- Lower half of a floor cleaner's gearbox; the swivelling drive turret carries it.
- Datum: the swivel axis at floor level; Z up, motor toward -X. The halves meet at Z 30.
- Turret neck: 6.4 mm, turns inside this part up to Z 27.2. A 13 mm washer round it has its top at Z 20.4 and pushes up with 50 N at worst, under 2 N normally. The swivel must turn easily, even cocked.
- Spur gear: 20.7 mm, underside Z 27.4.
- Idler pin: 2 x 16 mm at X -11.9, from Z 22; the idler's underside is at Z 26.8.
- Motor on the Z 30 axis: can 25.1 long, 20.4 wide, 15.4 high, front at X -30.2, 6.15 mm bosses at both ends. Two solder tags, 1.6 mm wide, stand 4.4 mm out of its rear, at Y 7.6, Z 31.7 and at Y -7.6, Z 28.3. It can get warm.
- Four 5.5 mm posts end at Z 28.6, at (15.8, ±22.6) and (-46, ±15.5), for 2.6 mm screws.
- 200,000 a year, moulds without slides.

The turret's neck turns in this part itself, so I mould it in nylon, which wears well when greased and saves a separate bush. Everything opens either toward the split or straight down, so it needs no slides.

The neck runs in a sleeve from Z 20.8 to 27.0, with 6.6 mm at its mouth. Round it, a land 1.4 mm wide stands down to the washer at a mean radius of 4.7 mm. Kept that close in, it has little leverage when the turret cocks, and friction stays under about 0.1 x 2 N x 4.7 mm = 1 mN m in normal running. At 50 N it bears 50/41 = 1.2 MPa.

The motor's bosses lie in half-round seats, and the floor, 7.8 mm below the axis, stops the can's flats from turning. A window under the can lets out heat.

A boss holds the idler pin and ends 0.3 mm under the gear. The lugs are sunk 1.6 mm over the posts, which places the box before any screw goes in. Two pegs line up the upper half.

The part in build123d (millimetres):

```python
"""Gearbox bottom."""

from math import atan2, cos, degrees, radians, sin, tan
from build123d import *

DRAFT = 0.6
PLAY = 0.2  # running play of moulded pieces
CLEAR_D = 3.1
BOSS_D = 5.5
THIN = 1.4  # wall of the turret and the gearbox
ROOF_Z = 18
PEG_D = 1.8
PEG_L = 2.4
NECK_D, NECK_Z = 6.4, 27.2
WASHER_T = 1.0
LAND_R = 4.7
SHAFT_D = 2
HUB_D = 4.6
RUN_D = SHAFT_D + PLAY
MODULE = 0.5
PINION_TEETH = 8
SPUR_TEETH = 40
IDLER_X = 0.1 - MODULE * (PINION_TEETH + SPUR_TEETH) / 2  # under load, the bearings' play opens the mesh again
IDLER_Z = 26.8
IDLER_PIN_L = 16
END_PLAY = 0.3
MOTOR_L = 25.1
MOTOR_BOSS_D = 6.15
MOTOR_X, MOTOR_Z = IDLER_X - 18.3, 30  # its front face and its axis
TAG_R = 7.8
BOX_R, BOX_W, BOX_DEPTH = 24, 23.8, 7.8
BOX_END = MOTOR_X - MOTOR_L - END_PLAY - THIN
LUG_R, LUG_ANGLE, LUG_X, LUG_Y, LUG_D, LUG_T, LUG_NECK = 27.6, 55, -46, 15.5, 8.6, 3, 6
LUGS = [(LUG_R * cos(radians(LUG_ANGLE)), s * LUG_R * sin(radians(LUG_ANGLE))) for s in (1, -1)] + [(LUG_X, s * LUG_Y) for s in (1, -1)]
BOX_PEGS, PEG_LUG_D = [(26.4, 0), (-33, 14.3)], 5.4
POST_Z = MOTOR_Z - THIN
BOX_VENT_L, BOX_VENT_W = 19, 9
ADD = Mode.ADD
CUT = Mode.SUBTRACT


def lean(height, draft=DRAFT):
    return height * tan(radians(draft))


def block(x, y, width, length, z0, z1, mode=ADD, draft=DRAFT, r=0):
    """A block about x, y that has its sizes at z0 and narrows toward z1."""
    with BuildSketch(Plane.XY.offset(z0)) as plan:
        with Locations((x, y)):
            RectangleRounded(width, length, r) if r else Rectangle(width, length)
    return extrude(plan.sketch, z1 - z0, taper=draft, mode=mode)


def post(x, y, d, z0, z1, mode=ADD, draft=DRAFT):
    """A round post that has its diameter at z0 and narrows toward z1."""
    ends = [(d / 2, z0), (d / 2 - lean(abs(z1 - z0), draft), z1)]
    return turned([(0, z0), *ends, (0, z1)], x, y, mode)


def turned(points, x=0, y=0, mode=ADD, rounds=()):
    """A profile of (radius, z) revolved about the upright at x, y; rounds are (corner's index, radius)."""
    with BuildSketch(Plane((x, y, 0), (1, 0, 0), (0, -1, 0))) as profile:
        with BuildLine():
            Polyline(*points, close=True)
        make_face()
        for index, radius in rounds:
            fillet(profile.vertices().sort_by_distance((*points[index], 0))[0], radius)
    return revolve(profile.sketch, Axis((x, y, 0), (0, 0, 1)), mode=mode)


def rod(start, end, d, mode=ADD):
    way = Vector(end) - Vector(start)
    with BuildSketch(Plane(start, z_dir=way)) as section:
        Circle(d / 2)
    return extrude(section.sketch, way.length, mode=mode)


def lead_in(x, y, d, z, way):
    """A chamfer at the mouth of a hole that runs up (1) or down (-1) from z."""
    post(x, y, d + 0.6, z, z + way * 0.4, CUT, draft=45)


def peg(x, y, z, way):
    turned([(0, z), (PEG_D / 2, z), (PEG_D / 2, z + way * (PEG_L - 0.4)), (PEG_D / 2 - 0.3, z + way * PEG_L), (0, z + way * PEG_L)], x, y)


def tag_window(side, way, mode=CUT):
    return block(BOX_END + THIN / 2, side * (TAG_R - 0.2), THIN + 1, 3.4, MOTOR_Z, MOTOR_Z + way * 2.8, mode, draft=2)


def gearbox_half(way):
    """A tub from the split at the motor's axis, upward (1) or downward (-1), with its lugs and the motor's seats."""
    floor, back = MOTOR_Z + way * BOX_DEPTH, MOTOR_Z + way * (BOX_DEPTH + THIN)
    with BuildPart() as half:
        turned([(0, MOTOR_Z), (BOX_R, MOTOR_Z), (BOX_R - lean(BOX_DEPTH + THIN, 1), back), (0, back)], rounds=[(2, 1.5)])
        block(BOX_END / 2, 0, -BOX_END, BOX_W, MOTOR_Z, back, r=2)
        for places, d, thickness in ((LUGS, LUG_D, THIN if way > 0 else LUG_T), (BOX_PEGS, PEG_LUG_D, THIN)):
            with BuildSketch(Plane.XY.offset(MOTOR_Z)):
                for x, y in places:
                    with Locations(Pos(x, y) * Rot(0, 0, degrees(atan2(y, max(x, 0))))):
                        Circle(d / 2)
                        Rectangle(LUG_NECK, d, align=(Align.MAX, Align.CENTER))
            extrude(amount=way * thickness)
        turned([(0, MOTOR_Z), (BOX_R - THIN, MOTOR_Z), (BOX_R - THIN - lean(BOX_DEPTH, 1), floor), (0, floor)], mode=CUT, rounds=[(2, 0.6)])
        block((BOX_END + THIN) / 2, 0, -BOX_END - THIN, BOX_W - 2 * THIN, MOTOR_Z, floor, CUT, r=0.6)
        block(MOTOR_X + END_PLAY + THIN / 2, 0, THIN + 2 * lean(BOX_DEPTH), BOX_W - THIN, floor, MOTOR_Z)
        rod((BOX_END - 1, 0, MOTOR_Z), (MOTOR_X + 3, 0, MOTOR_Z), MOTOR_BOSS_D + 0.1, CUT)
        for side in (1, -1):
            tag_window(side, way)
        # a window lets the air at the motor's can
        block(MOTOR_X - MOTOR_L / 2, 0, BOX_VENT_L, BOX_VENT_W, back, floor, CUT, r=2)
        for x, y in LUGS:
            post(x, y, CLEAR_D, MOTOR_Z, MOTOR_Z + way * LUG_T, CUT, draft=0)
    return half.part


floor, under = MOTOR_Z - BOX_DEPTH, MOTOR_Z - BOX_DEPTH - THIN
with BuildPart() as bottom:
    add(gearbox_half(-1))
    land = ROOF_Z + THIN + WASHER_T
    turned([(LAND_R - 1, under), (LAND_R - 0.7, land), (LAND_R + 0.7, land), (LAND_R + 1, under)])
    post(0, 0, NECK_D + PLAY + 2 * THIN + 0.1, floor, NECK_Z - PLAY, draft=1)
    post(0, 0, NECK_D + PLAY, under, NECK_Z, CUT)
    lead_in(0, 0, NECK_D + PLAY, under, 1)
    post(IDLER_X, 0, HUB_D + 0.1, floor, IDLER_Z - END_PLAY)
    post(IDLER_X, 0, RUN_D, IDLER_Z, MOTOR_Z - IDLER_PIN_L / 2, CUT)
    lead_in(IDLER_X, 0, RUN_D, IDLER_Z - END_PLAY, -1)
    for x, y in LUGS:
        post(x, y, BOSS_D + 0.8, MOTOR_Z - LUG_T, POST_Z, CUT, draft=4)
    for x, y in BOX_PEGS:
        peg(x, y, MOTOR_Z, 1)

result = bottom.part
```
